A controller board stands on the aluminium deck of a small robot. We need the four supports between them, 3,200 pieces a year. There is no budget for a mould.

An M3 screw runs through the board, the support and the deck. The board's holes are 3.2 mm and lie 4 mm from its edge; the support shouldn't show beyond it. Tracks may run close to the holes.

Under the board hangs a power socket, 8.3 mm deep. Its plug is as deep as the socket. It slides in over the deck 3 mm below its final height, to pass under some pins, and is then lifted and pushed home. The board weighs little, but plugs are pushed onto it from above by hand. Use is dry and indoors.

The plug sets the height: 8.3 mm for its body and 3 mm for its detour make 11.3 mm. At 13 mm, 1.7 mm is left over the deck.

Because tracks may pass near the holes, the support must insulate. I choose natural PA6 rod, turned, drilled and cut off on the lathe, which needs no mould.

An outside diameter of 7 mm stays 0.5 mm inside the board's edge. The bore is 3.2 mm, so the wall is 1.9 mm thick and carries the push of the plugs straight down to the deck. The screw passes freely and clamps the stack, so the spacer has no thread. Both ends have 0.3 mm chamfers and are alike, and it can't be fitted the wrong way up.

The model, in CadQuery:

```python
"""Board spacer."""

import cadquery as cq

M3_HOLE = 3.2
SPACER_D, SPACER_L, SPACER_CHAMFER = 7, 13, 0.3

spacer = (
    cq.Workplane("XY")
    .circle(SPACER_D / 2)
    .extrude(SPACER_L)
    .edges("%CIRCLE")
    .chamfer(SPACER_CHAMFER)
    .faces(">Z")
    .workplane(origin=(0, 0, SPACER_L))
    .hole(M3_HOLE)
)

result = spacer
```
